With a screwdriver, a machine setter turns this small valve to choose how fast air leaks from a cylinder's cushion at up to 10.3 bar. It sits in a stepped hole in an aluminium cap. Measured inward from the cap's outer face, the hole has a smooth 4.8 mm bore to 5.5 mm, a No. 4-48 thread from 6.05 to 10.3 mm, then a 2.35 mm chamber, which air leaves sideways at 11.3 mm, and at 12.8 mm the sharp edge of a 1.2 mm air hole. A lug formed over the mouth after fitting reaches 0.8 mm deep and keeps the valve from coming out. A 3 × 1 mm O-ring is to seal it in the smooth bore. The setting must not drift, and one turn from shut should open a gap of about 0.1 mm. 10,000 are made each year.

The gap per turn sets the point. One turn of the thread is 0.53 mm, and a cone that grows from 0.7 to 1.6 mm over 2.4 mm gains 0.19 mm of radius per millimetre. That opens 0.1 mm a turn. The cone closes on the edge of the 1.2 mm hole.

I turn it from 303 stainless, which cuts freely and doesn't rust in damp air. Cone, thread and groove are cut in one chucking, so the point runs true to the thread.

The head is 4.7 mm across. Its groove is 3.2 mm in diameter, which squeezes the 1 mm cord to 0.8 mm in the bore. That seals the air in, and the rubber's friction keeps the setting. Behind the point, a 1.6 mm stem leaves room for air in the 2.35 mm chamber.

At 12.5 mm long, the needle sits 1.1 mm under the cap's face at one turn open. It meets the lug about 1.6 turns from shut. A slot 1 mm wide takes the screwdriver.

CAD program (FreeCAD, mm):

```python
"""Cushion needle. z = 0 is the top of its head, not the cap's outer face; the point is toward -z."""

import FreeCAD as App
import Part
from FreeCAD import Vector

UNF_4_D = 2.85  # No. 4-48 UNF
LEAD_IN = 0.3  # chamfer of bores and of what goes into them
NEEDLE_BORE_D = 4.8
NEEDLE_D, NEEDLE_HEAD_L, NEEDLE_CHAMFER = NEEDLE_BORE_D - 0.1, 3.4, 0.15
SLOT_W, SLOT_DEPTH = 1, 0.7
ORING_GROOVE_D, ORING_GROOVE_AT, ORING_GROOVE_W = 3.2, 1.4, 1.3
RELIEF_D, RELIEF_L, NEEDLE_THREAD_TO = 2.1, 1, 7.8
STEM_D, POINT_D, POINT_L, NEEDLE_L = 1.6, 0.7, 2.4, 12.5


def half_section(*corners):
    """The half section of a round piece about z. A corner is (diameter, z), or (diameter, z, chamfer)."""
    points = [Vector(d / 2, 0, z) for d, z, *_ in corners]
    outline = []
    for i, (point, corner) in enumerate(zip(points, corners)):
        if len(corner) == 3:
            size = corner[2]
            for neighbour in (points[i - 1], points[(i + 1) % len(points)]):
                direction = neighbour.sub(point)
                outline.append(point + direction * (size / direction.Length))
        else:
            outline.append(point)
    return Part.Face(Part.makePolygon(outline + outline[:1]))


groove_to, relief_to = ORING_GROOVE_AT + ORING_GROOVE_W, NEEDLE_HEAD_L + RELIEF_L
needle = half_section(
    (0, 0), (NEEDLE_D, 0, NEEDLE_CHAMFER), (NEEDLE_D, -ORING_GROOVE_AT), (ORING_GROOVE_D, -ORING_GROOVE_AT),
    (ORING_GROOVE_D, -groove_to), (NEEDLE_D, -groove_to), (NEEDLE_D, -NEEDLE_HEAD_L, NEEDLE_CHAMFER),
    (RELIEF_D, -NEEDLE_HEAD_L), (RELIEF_D, -relief_to), (UNF_4_D, -relief_to), (UNF_4_D, -NEEDLE_THREAD_TO, LEAD_IN),
    (STEM_D, -NEEDLE_THREAD_TO), (STEM_D, POINT_L - NEEDLE_L), (POINT_D, -NEEDLE_L), (0, -NEEDLE_L),
).revolve(Vector(0, 0, 0), Vector(0, 0, 1), 360)
slot = Part.makeBox(SLOT_W, NEEDLE_BORE_D, SLOT_DEPTH, Vector(-SLOT_W / 2, -NEEDLE_BORE_D / 2, -SLOT_DEPTH))
needle = needle.cut(slot)

result = needle
Part.show(result)
```
